- Base of an upright fork that holds the links of a lifting arm. Datum: the joint face with the tube head below, and the head's axis.
- The head ends in a flange 280 mm across with a 170 mm bore. Six M16 bolts join the two on a 244 mm circle, at 30 degrees and every 60 from there; an 8 mm pin at 0 degrees clocks them.
- The fork's two plates stand on top, parallel to the 0 degree line and one on each side of it, 120 mm wide and 15.9 mm thick, with 165 mm between them. A foot of 120 × 165 mm lies between them, with a plugged 50 mm opening on the axis.
- Fitters must be able to part the joint after years in damp air, without a crane jerking at it.
- Loads: 11.5 kN down and 2.5 kN·m of tipping.
- Yearly need: 200.

This is a joint that must centre itself, carry tipping and still come apart. A 169.9 mm spigot, 5 mm long, drops into the head's bore. With that little play it can rust in place, so three M10 jack screws on a 256 mm circle, between the bolts, push the fork off evenly.

The plate is a ring cut from S235 and turned on both sides, 280 mm across and 22 mm thick above the spigot. Six bolts on 244 mm see at most 2,500 / (1.5 × 0.244) = 6.8 kN each, before the weight relieves them. Mild steel is enough and welds easily to the fork.

The fork's plates end 98 mm from the middle and the nearest bolt's washer begins at 107 mm, which leaves room for the weld. The 50 mm bore continues the foot's opening. The clocking pin has a blind hole, 8 mm deep.

The model, in FreeCAD:

```python
"""Fork flange. z = 0 is the spigot's lower end; the joint face lies at z = 5, and the fork stands on top."""

import math

import FreeCAD as App
import Part
from FreeCAD import Vector

CLEAR = {4: 4.5, 5: 5.5, 6: 6.6, 8: 9, 10: 11, 12: 13.5, 16: 17.5, 20: 22}  # ISO 273 clearance holes
PILOT_PLAY = 0.1
SPRING_PIN_D, SPRING_PIN_HOLE, DRILL_POINT = 8, 8, 0.3  # ISO 8752 pins clock the flanges and discs; a blind hole's depth, and its point as a share of the diameter


def polar(radius, angles):
    return [(radius * math.cos(math.radians(a)), radius * math.sin(math.radians(a))) for a in angles]


def circle_of(count, diameter, start=0):
    return polar(diameter / 2, [start + 360 * k / count for k in range(count)])


FLANGE_D = 280
FLANGE_T = 22
FLANGE_PILOT = 170
SPIGOT = 5
FLANGE_PCD = 244
FLANGE_BOLTS, FLANGE_PIN = circle_of(6, FLANGE_PCD, 30), (FLANGE_PCD / 2, 0)  # M16
FORK_JACKS = circle_of(3, 256, 60)
BORE_D = 50
EDGE = 1  # chamfer on every standing corner


def half_section(points):
    """A face in the XZ plane, to be revolved about Z."""
    corners = [Vector(x, 0, z) for x, z in points]
    return Part.Face(Part.makePolygon(corners + corners[:1]))


def blind_hole(d, depth, place, z):
    """What a drill takes out above z, its point included."""
    x, y = place
    shank = Part.makeCylinder(d / 2, depth, Vector(x, y, z))
    point = Part.makeCone(d / 2, 0, DRILL_POINT * d, Vector(x, y, z + depth))
    return shank.fuse(point)


pilot_r = (FLANGE_PILOT - PILOT_PLAY) / 2
flange_r = FLANGE_D / 2
bore_r = BORE_D / 2
top = SPIGOT + FLANGE_T

flange = half_section([
    (pilot_r - EDGE, 0),
    (pilot_r, EDGE),
    (pilot_r, SPIGOT),
    (flange_r - EDGE, SPIGOT),
    (flange_r, SPIGOT + EDGE),
    (flange_r, top - EDGE),
    (flange_r - EDGE, top),
    (bore_r + EDGE, top),
    (bore_r, top - EDGE),
    (bore_r, EDGE),
    (bore_r + EDGE, 0),
]).revolve(Vector(0, 0, 0), Vector(0, 0, 1), 360)

holes = []
for places, d in ((FLANGE_BOLTS, CLEAR[16]), (FORK_JACKS, 10)):
    for x, y in places:
        holes.append(Part.makeCylinder(d / 2, top + 2, Vector(x, y, -1)))
holes.append(blind_hole(SPRING_PIN_D, SPRING_PIN_HOLE, FLANGE_PIN, SPIGOT))

result = flange.cut(holes)
Part.show(result)
```
